Design the rear closure of a hollow joint motor. It carries the rotor's rear bearing in front and a brake behind.

Datum: the rear face of the motor's body, z rearward; angles run anticlockwise as seen from the front. The body has a 68 mm bore. Three M4 screws run through the whole stack on a 76 mm circle at 60°, 180° and 300°. The bearing is 25 × 37 × 7 mm, its front at z = -2; a wave spring, 1.5 mm high when loaded, must push it forward. The rotor's shaft, 24 mm thick, passes through. The brake is 68 mm across with its front at z = 8, holds 1.7 N m, and has three M3 screws on a 60 mm circle at the same angles as the others. Motor wires, 5 mm thick together, pass at 90°, 30.5 mm from the axis, with a 12 mm wide plug already fitted.

All this slides into an 84 mm bore. 300 a year.

The shield has to line up body, bearing and brake, so I turn it from 6061 and drill it afterwards.

It is 83 mm across. A 2 mm spigot of 67.96 mm centres it in the body, and a 68 mm recess, 2 mm deep, centres the brake on the other side. The bearing's seat is 37.024 mm, a sliding fit, because the spring must be able to move the bearing. The seat is 8.5 mm deep, for the bearing and the loaded spring, and ends in a 1.5 mm lip with a 32 mm hole that clears the shaft.

The M4 screws pass through 4.5 mm holes. The brake's M3 threads go right through the 10 mm of metal.

A 12 mm plug won't pass a 6 mm wire hole, so a 3 mm slot opens that hole to the rim. The wires are laid in sideways, and a bush in the hole protects them.

CAD program (CadQuery, mm):

```python
"""End shield 25. Here z runs forward, and the brief's datum lies at z = -79."""

import cadquery as cq

CLEAR = {2: 2.4, 2.5: 2.9, 3: 3.4, 4: 4.5, 5: 5.5, 6: 6.6, 8: 9, 12: 13.5}
LEAD_IN = 0.5

pilot = 84
gear = 34
spigot_h = 3
tie, tie_circle = 4, 76
stator, stator_h = 68, 31
bearing = (25, 37, 7)
seal = (24, 32, 4)
web = 1.5
brake, brake_bolt, brake_circle = 68, 3, 60
lead, lead_circle, lead_slot = 5, 61, 3

PILOT_PLAY = 0.04
SHIELD_SPIGOT = 2
BUSH = 1
BRAKE_PILOT = 2

nose = spigot_h - gear  # front of the motor housing's spigot
front_bearing = nose - seal[2] - web
room = front_bearing - bearing[2]
iron = room - 1.5  # front of the stator
rear_bearing = iron - stator_h - 1
rear = rear_bearing - SHIELD_SPIGOT  # rear of the motor housing
shield = rear_bearing - bearing[2] - web - 1.5  # the brake's seat in the end shield
back = shield - BRAKE_PILOT  # rear of the end shield


def end_shield_profile():
    """The bearing slides in its H7 seat until the wave spring has preloaded it, and is bonded so."""
    r, spigot, seat, lip = pilot / 2 - 0.5, (stator - PILOT_PLAY) / 2, bearing[1] / 2 + 0.012, bearing[1] / 2 - 2.5
    outside = [(spigot - LEAD_IN, rear_bearing), (spigot, rear_bearing - LEAD_IN), (spigot, rear), (r - 0.3, rear), (r, rear - 0.3), (r, back)]
    recess = [(brake / 2 + LEAD_IN, back), (brake / 2, back + LEAD_IN), (brake / 2, shield)]
    inside = [(lip, shield), (lip, shield + 1.5), (seat, shield + 1.5), (seat, rear_bearing - LEAD_IN), (seat + LEAD_IN, rear_bearing)]
    return outside + recess + inside


result = (
    cq.Workplane("XZ")
    .polyline(end_shield_profile())
    .close()
    .revolve(360, (0, 0), (0, 1))
    .copyWorkplane(cq.Workplane("XY", origin=(0, 0, back)))
    .polarArray(tie_circle / 2, 60, 360, 3)
    .circle(CLEAR[tie] / 2)
    .cutBlind(-back)
    .polarArray(brake_circle / 2, 60, 360, 3)
    .circle(brake_bolt / 2)
    .cutBlind(-back)
    .pushPoints([(0, lead_circle / 2)])
    .circle((lead + BUSH) / 2)
    .cutBlind(-back)
    # the motor's wires are laid in sideways, with their plug on
    .pushPoints([(0, (lead_circle / 2 + pilot) / 2)])
    .rect(lead_slot, pilot - lead_circle / 2)
    .cutBlind(-back)
)
```
